A robot's drive wheel runs on an axle in an arm, and the outer bearing sits flush with the arm's face. Something must stop that bearing from walking out.

All positions are from the axle's axis and the arm's outer face.

- Bearing: outer ring 32 mm across, inner ring 20.4 mm.
- A 20 mm collar on the axle turns through the middle.
- The arm's flat face reaches 35 mm forward, 31 up and 35 down, and runs on to the rear.
- Four M5 cap screws at (±26, ±22) mm run through the arm into a gearhead behind it. Their heads may bear on this part.
- The wheel's near side is 18.6 mm out.
- Side load from the wheel: 125 N.
- Damp floor, some dirt. Twenty a year.

A flat plate is enough, held by the gearhead's own four screws, so it needs no fasteners of its own. It is laser-cut from 3.04 mm 6061 sheet, tumbled and anodised against the damp.

The middle hole is 27 mm. It covers the bearing's outer ring by 2.5 mm all round and clears the turning collar by 3.5 mm. The 125 N side load is shared round the whole ring, so the sheet is barely stressed.

The outline stays within the arm's face, at 70 x 62 mm with 7 mm corners, and the screw holes are 5.5 mm. Plate and 5 mm screw heads stand 8 mm out, well short of the wheel at 18.6.

The part in CadQuery (millimetres):

```python
"""Axle cover."""

import cadquery as cq

SHEET = 3.04
CLEAR = {2: 2.4, 2.5: 2.9, 3: 3.4, 4: 4.5, 5: 5.5, 6: 6.6, 8: 9}
ARM_HUB = (35, 31)
ARM_R = 7
GEARHEAD_BOLTS = [(x, y) for x in (-26, 26) for y in (-22, 22)]
B6002 = (15, 32, 9, 20.4)
SPACER_WALL = 2.5

result = (
    cq.Workplane("XY")
    .rect(2 * ARM_HUB[0], 2 * ARM_HUB[1])
    .extrude(SHEET)
    .edges("|Z")
    .fillet(ARM_R)
    .cut(cq.Workplane("XY").circle(B6002[1] / 2 - SPACER_WALL).extrude(SHEET))
    .cut(cq.Workplane("XY").pushPoints(GEARHEAD_BOLTS).circle(CLEAR[5] / 2).extrude(SHEET))
)
```
